- Job: keep walls off a quadcopter's propeller, over at least 45 degrees to each side of the arm's direction.
- Datum: rotor axis, and the pod's flat underside (z = 0); x points outward along the arm.
- Blades: tips at 118 mm radius; lowest edges 28 mm above the datum near the hub and 31 mm near the tips.
- The pod offers 2 mm screw holes at 16.6 mm radius, at 0 and ±54.5 degrees. The middle one has a recess 4.6 mm wide and 2.2 mm deep.
- A motor cover, 13.6 mm in radius, hangs below the pod round the rotor axis.
- Nothing may stand further than 150 mm from the rotor axis.
- Load: 7.7 N upward on the rim, without touching the blades.
- Crashes outdoors, 0 to 40 °C; replaced by the owner.
- 800,000 a year.

The rim must stay clear of the blades under 7.7 N, so stiffness comes first: PA6 with 30 % glass, injection moulded.

The rim covers 54.5 degrees to each side. Its inner edge is at 119.8 mm, 1.8 mm outside the blade tips, and it lies about 8 mm below them. Three spokes leave the pod's underside level and then curve up. They are 3.8 mm wide, and their depth falls from 6.6 mm at the root to 4.3 mm at the rim, following the bending moment. One spoke carrying the whole load would see about 31 MPa at its root. I estimate 11 N before the rim reaches the blades; this is to be tested.

The hub is an arc outside the motor cover, 4 mm thick under the screw heads. A 2 mm peg round the middle screw enters the pod's recess and locates the guard. The long edges of rim and spokes are rounded by 1.1 mm.

The model, in build123d:

```python
"""Guard. The origin is on the rotor axis, 7.5 mm above the pod's underside, which lies at z = POD_FLOOR."""

import math
from build123d import *

def polar(radius, angle, x=0.0):
    return x + radius * math.cos(math.radians(angle)), radius * math.sin(math.radians(angle))


def tan(angle):
    return math.tan(math.radians(angle))


SCREW_HEAD = 3.8
CLEAR_D = 2.3
WELL_D = 4.6
POD_FLOOR = -7.5
POD_RING = 16.6
PEG_H = 2
COVER_R = 13.6
GUARD_R, RIM_W, SPOKE_W, SPOKE_ANGLE = 124, 4.2, 3.8, 54.5
GUARD_T, RIM_T, GUARD_EDGE, RIM_RISE, GUARD_HUB = 4, 4.3, 1.1, 23.7, (COVER_R + 0.2, 20)
SPOKE_DEEP = 6.6  # at the root: by estimate, still to be tested, the rim takes 11 N, 1.4 times its load of 7.7 N, before it lifts to the blades
GUARD_SCREWS = [polar(POD_RING, a) for a in (SPOKE_ANGLE, -SPOKE_ANGLE)]


def post(x, y, d, tip, root, draft=0.7):
    """A round post, d across at the height tip, that thickens toward the height root."""
    high, base = abs(root - tip), (Align.CENTER, Align.CENTER, Align.MIN)
    with BuildPart(Plane((x, y, tip), x_dir=(0.8, 0.6, 0), z_dir=(0, 0, root - tip))) as boss:
        if draft:
            Cone(d / 2, d / 2 + high * tan(draft), high, align=base)
        else:
            Cylinder(d / 2, high, align=base)
    return boss.part.solid()


def guard_curve(face):
    """The guard's upper (1), parting (0) or lower (-1) line along a spoke: level under the pod, then rising, and less deep toward the rim."""
    start, end = GUARD_HUB[1] + 4, GUARD_R + 8
    root, rim = {1: (0, 0), 0: (GUARD_T - GUARD_EDGE - 0.1, RIM_T / 2), -1: (SPOKE_DEEP, RIM_T)}[face]
    z, rise = POD_FLOOR - root, (RIM_RISE + root - rim) * ((end - start) / (GUARD_R - RIM_W / 2 - start)) ** 2
    return [Edge.make_line((0, 0, z), (start, 0, z)), Edge.make_tangent_arc((start, 0, z), (1, 0, 0), (end, 0, z + rise))]


def guard_band(upper, lower):
    """The body of revolution between two such lines."""
    ends = [Edge.make_line(upper[0] @ 0, lower[0] @ 0), Edge.make_line(upper[-1] @ 1, lower[-1] @ 1)]
    return Solid.revolve(Face(Wire([*upper, *lower, *ends])), 360, Axis.Z).rotate(Axis.Z, 180)


inner, outer = GUARD_HUB
with BuildPart() as guard:
    with BuildSketch(Plane.XY.offset(-20)) as plan:
        Circle(GUARD_R)
        Circle(GUARD_R - RIM_W, mode=Mode.SUBTRACT)
        Polygon((0, 0), polar(300, -SPOKE_ANGLE), polar(300, SPOKE_ANGLE), align=None, mode=Mode.INTERSECT)
        for angle in (-SPOKE_ANGLE, 0, SPOKE_ANGLE):
            with PolarLocations(POD_RING, 1, angle):
                Rectangle(GUARD_R, SPOKE_W, align=(Align.MIN, Align.CENTER))
        Circle(GUARD_R, mode=Mode.INTERSECT)
        SlotArc(Edge.make_three_point_arc(*(polar((inner + outer) / 2, a) for a in (-SPOKE_ANGLE, 0, SPOKE_ANGLE))), outer - inner)
        at = lambda r: plan.vertices().filter_by(lambda v: abs(math.hypot(v.X, v.Y) - r) < 0.05)
        fillet(at(GUARD_R - RIM_W).filter_by(lambda v: abs(v.Y) < SPOKE_W), 7)
        fillet(at(GUARD_R - RIM_W).filter_by(lambda v: abs(v.Y) > 50), 2.5)
        fillet(at(GUARD_R).filter_by(lambda v: abs(v.Y) > 50), 5)
        fillet(plan.vertices().filter_by(lambda v: outer - 1 < math.hypot(v.X, v.Y) < outer + 1), 2.5)
    extrude(amount=50)
    add(guard_band(guard_curve(1), guard_curve(-1)), mode=Mode.INTERSECT)
    fillet(guard.faces().filter_by(lambda f: abs(f.normal_at().Z) < 0.01).edges().filter_by(lambda e: abs(e.tangent_at(0.5).Z) < 0.9), GUARD_EDGE)
    add(post(0, 0, 2 * POD_RING + SCREW_HEAD + 0.6, POD_FLOOR - GUARD_T, POD_FLOOR - SPOKE_DEEP - 1, 35), mode=Mode.SUBTRACT)  # the screws' seat
    add(post(POD_RING, 0, WELL_D - 0.3, POD_FLOOR + PEG_H, POD_FLOOR, 2))  # peg round the middle screw
    add([post(x, y, CLEAR_D, POD_FLOOR + PEG_H, POD_FLOOR - GUARD_T - 1, 0) for x, y in ((POD_RING, 0), *GUARD_SCREWS)], mode=Mode.SUBTRACT)

result = guard.part
```
